This panel closes the left side of a childcare robot's lower body, from the front centre line to 127 degrees round. Heights count from the floor, other sizes from the base's upright axis. It stands on a deck at 149 mm, screwed from below with 2.9 mm tapping screws at radius 177 mm and 12, 47 and 119 degrees, and on two M4 frame tabs whose faces lie 160 mm to the left, 222 mm up, 74 mm ahead and 30 mm behind. A ball-shaped abdomen, 119 mm in radius, swings about a point 22 mm ahead and 332 mm up; fingers must stay out. A scanner looks out below 145 mm. An oval hatch, 204 x 180 mm, is centred 37 mm ahead and 270 mm up, with 2.9 mm tapping screws 5 mm behind the axis at 200 and 342 mm, where its bosses end 197 and 148 mm to the left. The frame scatters by 1 mm at the front seam; 20 a year.

At 20 a year a mould this large can't pay, so the panel is sintered in PA12 and painted. It is a bell with a 2.5 mm wall and a raised apron in front.

The hem ends at 145 mm and leaves the scanner its view. At the top a sphere of 122 mm radius is cut away, which keeps 3 mm to the abdomen: too little for a finger.

The panel stops 0.7 mm short of the centre line. With its neighbour that makes a 1.4 mm seam, which takes up the frame's scatter, and a lip behind it hides the gap from 153 mm up to the rim. If the lip ended at 332 mm, level with the abdomen's centre, some 40 mm of seam would stay open over the top; so it runs on to the rim, and is cut back there to the same 122 mm sphere.

Blocks inside take the deck's screws in 2.3 mm holes. The frame tabs' screws go in from outside, through 3 mm of nylon, under the hatch. The hatch's opening is cut nearly square to the skin, some 20 degrees off at worst, so its edge isn't feathered, and a 7 mm ledge lies 0.5 mm behind the hatch's rim. Two bosses take the hatch's screws.

The part in CadQuery (millimetres):

```python
"""Skirt left."""

import math
import cadquery as cq

WAIST = cq.Vector(0, -22, 332)
WALL = 2.5
SEAM = 0.6
REAR_PANEL = 53  # half the angle that the skirt's rear panel takes
SKIRT_LEAN = 7
HEM_Z = 145
BALL_R = 119
BALL_GAP = 3
SKIRT = [(217, -222), (214, -187), (204, -122), (189, -62), (179, -32), (161, 6), (148, 23), (134, 33), (122, 36), (110, 35)]
APRON = [(193, -62), (183, -32), (165, 7), (150, 25), (134, 34), (122, 35), (110, 33)]
APRON_AT, APRON_R, APRON_TILT, APRON_BEVEL = cq.Vector(0, -102, 352), 109, 35, 28
HATCH_Y = -37
HATCH_Z = 270
HATCH_W = 204
HATCH_H = 180
HATCH_LEDGE = 7
HATCH_AIM_Z = 220  # the hatches' edges run toward this height in the middle of the skirt
SKIRT_SEAM = 1.4  # in front, where it takes up the frame's scatter
PILOT = 2.3  # for thread-forming screws in nylon
BASE_Z = 77
BASE_T = 4
DECK_T = 3
POST_H = 65
BASE_TOP = BASE_Z + BASE_T
DECK_Z = BASE_TOP + POST_H
DECK_TOP = DECK_Z + DECK_T
SKIRT_FEET, FOOT_R = (12, 47, 119), 177
FLANGE_HOLE = 13
RIB_Y = 52
RIB_Z = 209
RIB_X = 160
HATCH_SCREWS = [(148, 5, 342), (197, 5, 200)]
FAR = 900


def slab(x=(-FAR, FAR), y=(-FAR, FAR), z=(-FAR, FAR)):
    """All that lies within the given spans."""
    return cq.Workplane().box(x[1] - x[0], y[1] - y[0], z[1] - z[0], centered=False).translate((x[0], y[0], z[0]))


def about_z(body, angle):
    return body.rotate((0, 0, 0), (0, 0, 1), angle)


def circle_of(d, count=4, first=45):
    return [(d / 2 * math.cos(a), d / 2 * math.sin(a)) for a in (math.radians(first + 360 * k / count) for k in range(count))]


def pegs(places, d, low, high):
    """Round bars along x, from low to high as seen from each place."""
    bars = cq.Workplane()
    for place in places:
        bars = bars.union(cq.Workplane("YZ", origin=place).workplane(offset=low).circle(d / 2).extrude(high - low))
    return bars


def inside_of(points, wall):
    """A run of (radius, z) that rises, moved inward by the wall."""
    near = [(points[max(k - 1, 0)], points[min(k + 1, len(points) - 1)]) for k in range(len(points))]
    ways = [cq.Vector(a[1] - b[1], b[0] - a[0], 0).normalized() * wall for a, b in near]
    return [(r + way.x, z + way.y) for (r, z), way in zip(points, ways)]


def bell(points, wall=0):
    run = inside_of(points, wall)
    return (
        cq.Workplane("YZ")
        .spline(run)
        .lineTo(0, run[-1][1])
        .lineTo(0, run[0][1])
        .close()
        .revolve(360, (0, 0, 0), (0, 1, 0))
        .rotate((0, 0, 0), (1, 0, 0), SKIRT_LEAN)
        .translate(WAIST)
    )


def skirt_body(wall=0):
    return bell(SKIRT, wall)


def apron_body():
    flare = math.tan(math.radians(APRON_BEVEL))
    cone = (
        cq.Workplane("YZ")
        .polyline([(0, -30), (APRON_R + 30 * flare, -30), (APRON_R - 90 * flare, 90), (0, 90)])
        .close()
        .revolve(360, (0, 0, 0), (0, 1, 0))
        .rotate((0, 0, 0), (1, 0, 0), APRON_TILT)
        .translate(APRON_AT)
    )
    return bell(APRON).intersect(cone).intersect(slab(y=(-FAR, WAIST.y - 30)))


def hatch_rim():
    """Points round the hatch, on the skin. From the side it is an oval."""
    skin = skirt_body().val()
    rim = []
    for u, v in circle_of(1, 48, -90):
        y, z = HATCH_Y + u * HATCH_W, HATCH_Z + v * HATCH_H
        line = cq.Edge.makeLine(cq.Vector(0, y, z), cq.Vector(FAR, y, z))
        rim.append(cq.Vector(max(p.X for p in line.intersect(skin).Vertices()), y, z))
    return rim


RIM = hatch_rim()


def hatch_cone(less=0):
    """It meets the skin within some 20 degrees of square all round the hatch's rim, so that neither hatch nor skirt ends in a feather edge."""
    apex = cq.Vector(0, HATCH_Y, HATCH_AIM_Z)
    inward = [(p - apex).cross(b - a).normalized() for a, p, b in zip([RIM[-1], *RIM], RIM, [*RIM[1:], RIM[0]])]
    rays = [p + way * less - apex for p, way in zip(RIM, inward)]
    ends = [
        cq.Edge.makeSpline([apex + ray * (x / ray.x) for ray in rays], periodic=True, parameters=list(range(len(rays) + 1)))
        for x in (80, 240)
    ]
    return cq.Workplane(obj=cq.Solid.makeLoft([cq.Wire.assembleEdges([end]) for end in ends], True))


def lap(zone, other):
    """The lip behind a seam: it grows from the wall within the zone, and passes under the other shell."""
    lip = skirt_body(WALL / 2).intersect(zone).cut(skirt_body(2 * WALL))
    return lip.cut(other.cut(skirt_body(WALL + 0.4)))


rib_places = [(RIB_X, WAIST.y + y, RIB_Z + FLANGE_HOLE) for y in (RIB_Y, -RIB_Y)]
rear_seam = 180 - REAR_PANEL

# the room within, less the feet, the hatch's ledge and the screws' bosses
room = skirt_body(WALL)
for a in SKIRT_FEET:
    room = room.cut(about_z(slab((FOOT_R - 6, FOOT_R + 60), (-6, 6), (DECK_TOP, DECK_TOP + 13)), a - 90))
room = (
    room.cut(hatch_cone(-HATCH_LEDGE).cut(skirt_body(2 * WALL + 0.5)))
    .cut(pegs(rib_places, 13, 0, 70))
    .cut(pegs(HATCH_SCREWS, 15, 0, 40))
    .cut(pegs(HATCH_SCREWS, 9, -12, 0))
    .cut(pegs(HATCH_SCREWS, 15, -3, 0))
)

# the shell between its two seams
sector = slab(x=(SKIRT_SEAM / 2, FAR), z=(HEM_Z, FAR)).intersect(about_z(slab(x=(-FAR, -SEAM / 2)), rear_seam))
skirt = skirt_body().union(apron_body()).cut(room).intersect(sector)

# a lip under the right panel and one under the rear panel
lip_z = (HEM_Z + 8, FAR)
front_lip = lap(slab((-6, 8), (-FAR, 0), lip_z), slab((-20, (SKIRT_SEAM + SEAM) / 2), (-FAR, 0)))
rear_lip = lap(about_z(slab((-8, 6), (-FAR, 0), lip_z), rear_seam), about_z(slab((-SEAM, 20), (-FAR, 0)), rear_seam))
for lip in (front_lip, rear_lip):
    skirt = skirt.union(lip.cut(slab(y=(WAIST.y, FAR), z=(WAIST.z, FAR))))  # the front lip runs on over the top to the rim, the rear one ends at the waist's height

ball = about_z(cq.Workplane().sphere(BALL_R + BALL_GAP, angle1=-30, angle2=60), 90).translate(WAIST)
skirt = skirt.cut(ball)

# pilot holes up into the feet
feet = [(FOOT_R * math.cos(math.radians(a - 90)), FOOT_R * math.sin(math.radians(a - 90))) for a in SKIRT_FEET]
skirt = skirt.cut(cq.Workplane("XY", origin=(0, 0, DECK_TOP)).pushPoints(feet).circle(PILOT / 2).extrude(11.5))

# the hatch's seat, and the opening within its ledge and tabs
opening = hatch_cone(HATCH_LEDGE).cut(pegs(HATCH_SCREWS, 28, -60, 60))
for _, y, z in rib_places:
    opening = opening.cut(slab(y=(y - 11, y + 11), z=(0, z + 11)))
skirt = skirt.cut(hatch_cone().cut(skirt_body(WALL + 0.5))).cut(opening)

# screws into the ribs, with wells for their heads, and the hatch's screws
skirt = (
    skirt.cut(pegs(rib_places, 4.5, -1, 3))
    .cut(pegs(rib_places, 8.6, 3, 150))
    .cut(pegs(HATCH_SCREWS, 11, 0, 40))
    .cut(pegs(HATCH_SCREWS, PILOT, -10.5, 0))
)

result = skirt
```
